We need a part that joins the same pole of three neighbouring breakers and carries 63 A between any two of them. It sits inside a two-piece insulating case, directly above the terminals it feeds.

All positions are from the middle terminal's axis at the case underside, z up:
- terminal screws, M4, at x = −45, 0 and 45, z = −9.4; they end the push-in travel;
- terminal mouths 9.5 wide, open down to z = −15.4;
- case slots 8.4 × 1.62 at each terminal, through which the part is inserted from above;
- a channel overhead with its roof at z = 18.2 and gripping ribs 1.42 apart, each yielding 0.05;
- a locating key in the roof at x = 0, 1.3 wide and 1.3 deep;
- two posts that lift the part on removal, tops at z = 11.45, x = −39 to −34 and 6 to 11.

The posts may push up with 200 N in all. Cabinet air reaches 40 °C. Yearly need: 50,000.

Channel, slots and screws all lie in one plane, so the part can be a flat blank with no bends. A progressive die punches it from half-hard copper ETP coil, and tumbling takes off the burrs.

The ribs fix the thickness at 1.52 mm for 0.1 mm of grip. Between roof and posts fits a spine 6.7 mm high, which gives 10.2 mm² and 6.2 A/mm². The spine is 96 mm long and ends flush with the outer stems.

Each 6 mm stem widens to a 7.8 mm head, 0.3 mm a side inside the case slot. A 4.6 mm slot straddles the M4 screw and leaves prongs 1.6 mm wide, just over the strip thickness, so they punch cleanly. The tips end at z = −13.7, clear of the bottom of the mouth.

A round-ended notch 1.3 mm wide takes the key. It is cut above the middle stem, so the spine keeps its full section between terminals. Straight lower edges beside the 3 mm root radii rest on the posts.

The part in FreeCAD (millimetres):

```python
"""Comb L3."""

import FreeCAD as App
import Part
from FreeCAD import Vector

DEVICES = 3
DEVICE_PITCH = 45
DEVICE_X = [(i - (DEVICES - 1) / 2) * DEVICE_PITCH for i in range(DEVICES)]
LENGTH, HEIGHT, COVER_T = 130, 19.5, 1.3
RIM_Z = HEIGHT - COVER_T
PLAY = 0.3
KEY_W, KEY_H = 1.3, 1.3
COPPER_T = 1.52
FORK_L, HEAD_W, NECK_W, HEAD_L, SHOULDER_L = 13.7, 7.8, 6, 6.2, 1.9
SLOT_W, SLOT_L = 4.6, 6.3  # astride an ISO 261 M4 terminal screw
TIP_R, SHOULDER_R = 0.76, 2
TIP_LEAD_L, TIP_LEAD = 0.7, 0.2
SPINE_H, ROOT_R = 6.7, 3  # 10.2 mm2 a spine
SPINE_Z = RIM_Z - SPINE_H
SPINE_END = DEVICE_X[-1] + NECK_W / 2


def slot(width, mouth_z, centre_z):
    """Cutter through the sheet, with its round end about centre_z."""
    r, y = width / 2, -COPPER_T / 2
    end_z = centre_z + r if centre_z > mouth_z else centre_z - r
    arc = Part.Arc(Vector(-r, y, centre_z), Vector(0, y, end_z), Vector(r, y, centre_z)).toShape()
    sides = Part.makePolygon([Vector(r, y, centre_z), Vector(r, y, mouth_z),
                              Vector(-r, y, mouth_z), Vector(-r, y, centre_z)])
    return Part.Face(Part.Wire([arc] + sides.Edges)).extrude(Vector(0, COPPER_T, 0))


def corners(shape, low, high):
    """Edges through the sheet between two heights, without the ends of the spine."""
    return [e for e in shape.Edges
            if abs(e.BoundBox.YLength - COPPER_T) < 0.001
            and low - PLAY < e.CenterOfMass.z < high + PLAY
            and abs(e.CenterOfMass.x) < DEVICE_X[-1]]


def comb():
    """One phase. The origin lies in the middle fork, where it leaves the housing."""
    head_z = HEAD_L - FORK_L
    neck_z = head_z + SHOULDER_L
    half = [(HEAD_W / 2, -FORK_L), (HEAD_W / 2, head_z), (NECK_W / 2, neck_z), (NECK_W / 2, SPINE_Z)]
    outline = half + [(-x, z) for x, z in reversed(half)]
    points = [Vector(x, -COPPER_T / 2, z) for x, z in outline]
    fork = Part.Face(Part.makePolygon(points + points[:1])).extrude(Vector(0, COPPER_T, 0))
    fork = fork.cut(slot(SLOT_W, -FORK_L - SLOT_L, -FORK_L + SLOT_L - SLOT_W / 2))
    fork = fork.makeFillet(SHOULDER_R, corners(fork, head_z, neck_z))
    fork = fork.makeFillet(TIP_R, corners(fork, -FORK_L, -FORK_L))

    part = Part.makeBox(2 * SPINE_END, COPPER_T, SPINE_H, Vector(-SPINE_END, -COPPER_T / 2, SPINE_Z))
    part = part.multiFuse([fork.translated(Vector(x, 0, 0)) for x in DEVICE_X]).removeSplitter()
    part = part.makeFillet(ROOT_R, corners(part, SPINE_Z, SPINE_Z))

    # Notch for the cover's key, with a rounded mouth
    part = part.cut(slot(KEY_W, RIM_Z + KEY_H, RIM_Z - KEY_H))
    part = part.makeFillet(TIP_R, corners(part, RIM_Z, RIM_Z))

    # The punch rolls the front of each tip over into a lead-in
    tip = Vector(-LENGTH / 2, -COPPER_T / 2, -FORK_L)
    lead = Part.makePolygon([tip, tip + Vector(0, TIP_LEAD, 0), tip + Vector(0, 0, TIP_LEAD_L), tip])
    return part.cut(Part.Face(lead).extrude(Vector(LENGTH, 0, 0)))


result = comb()
Part.show(result)
```
